Please design the screw that a hand knob drives to clamp a camera mount onto glass. Distances run from the centre of the ball joint at its tip, with the clamp shut.

It runs in an M8 x 1 thread through an aluminium wall, from 35.8 to 43.8 mm, and goes in from outside, tip first. It backs off 37 mm. The tip turns in a pressure disc's greased seat: 3.5 mm spherical radius, open in the middle to 5.4 mm. An M3 shoulder screw holds the disc on; its 4 mm shoulder must land on a flat 2.87 mm beyond the centre, and its thread is 4.5 mm long. The knob has a brass bush with a 6 H9 bore, 13.5 mm deep, and its hub must not touch the wall.

Loads are 1.5 N m, 1100 N pushing and 1460 N pulling. Outdoor use. Quantity: 1200 a year.

The tip has to pass the wall's thread, whose core is about 6.9 mm, so I keep the nose to 6.5 mm and form the 3.5 mm ball radius on it. The ball bears from 5.4 to 6.5 mm across, about 10 mm², so 1100 N gives 107 MPa. C45 carries that unhardened, and steel won't gall in the aluminium wall as an aluminium screw could.

The nose ends in a 4 mm flat with an M3 hole tapped 5.5 mm deep, which leaves 1 mm beyond the shoulder screw's end. The M8 x 1 thread runs up to a shoulder 47.2 mm from the tip. The hub seats there and stays 0.5 mm off the wall when shut.

Beyond the shoulder, a knurled spigot 6.05 mm across and 12 mm long is pressed into the bush. At 1.5 N m it sees 35 MPa in torsion. The whole piece is turned from bar, then blackened and oiled.

CAD program (FreeCAD, mm):

```python
"""Spindle, measured from the flat at its tip, 2.87 mm beyond the ball's centre; Z runs towards the knob."""

import FreeCAD as App
import Part
from FreeCAD import Vector
from math import radians, sqrt, tan

DRILL_POINT = 140
POINT_SLOPE = tan(radians(90 - DRILL_POINT / 2))
PAD_SCREW_D = 3
PAD_SCREW_PITCH = 0.5
SHOULDER_D = 4
THREAD_D = 8
SPINDLE_L = 47.2
COLLAR_D, THREAD_START = 6.5, 3.4
THREAD_CHAMFER = (THREAD_D - COLLAR_D) / 2
BALL_R = 3.5  # of the nose and of its greased seat in the disc
BALL_Z = sqrt(BALL_R**2 - (SHOULDER_D / 2)**2)
NOSE_L = BALL_Z - sqrt(BALL_R**2 - (COLLAR_D / 2)**2)
TAP_DEPTH, CORE_DEPTH = 5.5, 7.5  # for the M3 shoulder screw, PAD_SCREW here
CORE_D = PAD_SCREW_D - PAD_SCREW_PITCH
CENTRE_D, CENTRE_ANGLE = 3.1, 60
CENTRE_DEPTH = (CENTRE_D - PAD_SCREW_D) / 2 / tan(radians(CENTRE_ANGLE / 2))
SPIGOT_D, SPIGOT_L, SPIGOT_CHAMFER = 6.05, 12, 0.5  # knurled, and pressed into the knob's bush

nose = Part.Arc(
    Vector(SHOULDER_D / 2, 0, 0),
    Vector(BALL_R * sqrt(0.5), 0, BALL_Z - BALL_R * sqrt(0.5)),
    Vector(COLLAR_D / 2, 0, NOSE_L),
).toShape()
outline = Part.makePolygon([
    Vector(COLLAR_D / 2, 0, NOSE_L),
    Vector(COLLAR_D / 2, 0, THREAD_START),
    Vector(THREAD_D / 2, 0, THREAD_START + THREAD_CHAMFER),
    Vector(THREAD_D / 2, 0, SPINDLE_L),
    Vector(SPIGOT_D / 2, 0, SPINDLE_L),
    Vector(SPIGOT_D / 2, 0, SPINDLE_L + SPIGOT_L - SPIGOT_CHAMFER),
    Vector(SPIGOT_D / 2 - SPIGOT_CHAMFER, 0, SPINDLE_L + SPIGOT_L),
    Vector(0, 0, SPINDLE_L + SPIGOT_L),
    Vector(0, 0, CORE_DEPTH + CORE_D / 2 * POINT_SLOPE),
    Vector(CORE_D / 2, 0, CORE_DEPTH),
    Vector(CORE_D / 2, 0, TAP_DEPTH),
    Vector(PAD_SCREW_D / 2, 0, TAP_DEPTH),
    Vector(PAD_SCREW_D / 2, 0, CENTRE_DEPTH),
    Vector(CENTRE_D / 2, 0, 0),
    Vector(SHOULDER_D / 2, 0, 0),
])
profile = Part.Face(Part.Wire([nose] + outline.Edges))
spindle = profile.revolve(Vector(0, 0, 0), Vector(0, 0, 1), 360)

result = spindle
Part.show(result)
```
